The chromed plunger of a gas strut must be shielded from weld spatter and knocks through its whole stroke. Please design the shield; it holds no pressure.

It moves with the plunger and is fixed at the plunger's lower end to a round foot, which has an M104 × 1.5 thread that ends 16 mm above a shoulder 112 across. The shoulder is the datum. The cylinder, 96 across, slides down inside the shield: its lower end travels between 36 and 329 mm above the datum. When it is right down, the fittings at its top begin 498 mm above the datum. A robot link's flat face passes 62 mm from the strut's axis.

One per robot, 300 robots a year.

With the cylinder fully out its end stands at 329, so the shield must reach past that; fully in, it must stop short of the fittings at 498. A length of 426 gives 97 mm of overlap at one end and 72 mm of air at the other.

The outside is 112, flush with the foot, which leaves 6 mm to the passing link. The bore is 102, so the cylinder has 3 mm all round and never rubs. That makes a 5 mm wall, enough to stand knocks, and at the thread's relief 3.8 still remain.

It is turned from S355 tube. Only one end needs work beyond facing and boring: the M104 × 1.5 thread, 21 long, with a relief behind it. The open upper end is chamfered outside.

The model, in CadQuery:

```python
"""Guard tube."""

import cadquery as cq

GUARD_D = 112
GUARD_LENGTH = 426
GUARD_BORE = 102
GUARD_THREAD = 104
THREAD_LENGTH = 20


def female_thread(d, outside):
    """A tube's end, from the relief outward."""
    end = THREAD_LENGTH + 1
    return [
        (d / 2 + 0.2, end + 3),
        (d / 2 + 0.2, end),
        (d / 2, end),
        (d / 2, 0),
        (outside / 2 - 0.5, 0),
        (outside / 2, 0.5),
    ]


profile = [
    (GUARD_BORE / 2, THREAD_LENGTH + 4),
    *female_thread(GUARD_THREAD, GUARD_D),
    (GUARD_D / 2, GUARD_LENGTH - 2),
    (GUARD_D / 2 - 2, GUARD_LENGTH),
    (GUARD_BORE / 2 + 0.5, GUARD_LENGTH),
    (GUARD_BORE / 2, GUARD_LENGTH - 0.5),
]

result = cq.Workplane("XZ").polyline(profile).close().revolve(360, (0, 0), (0, 1))
```
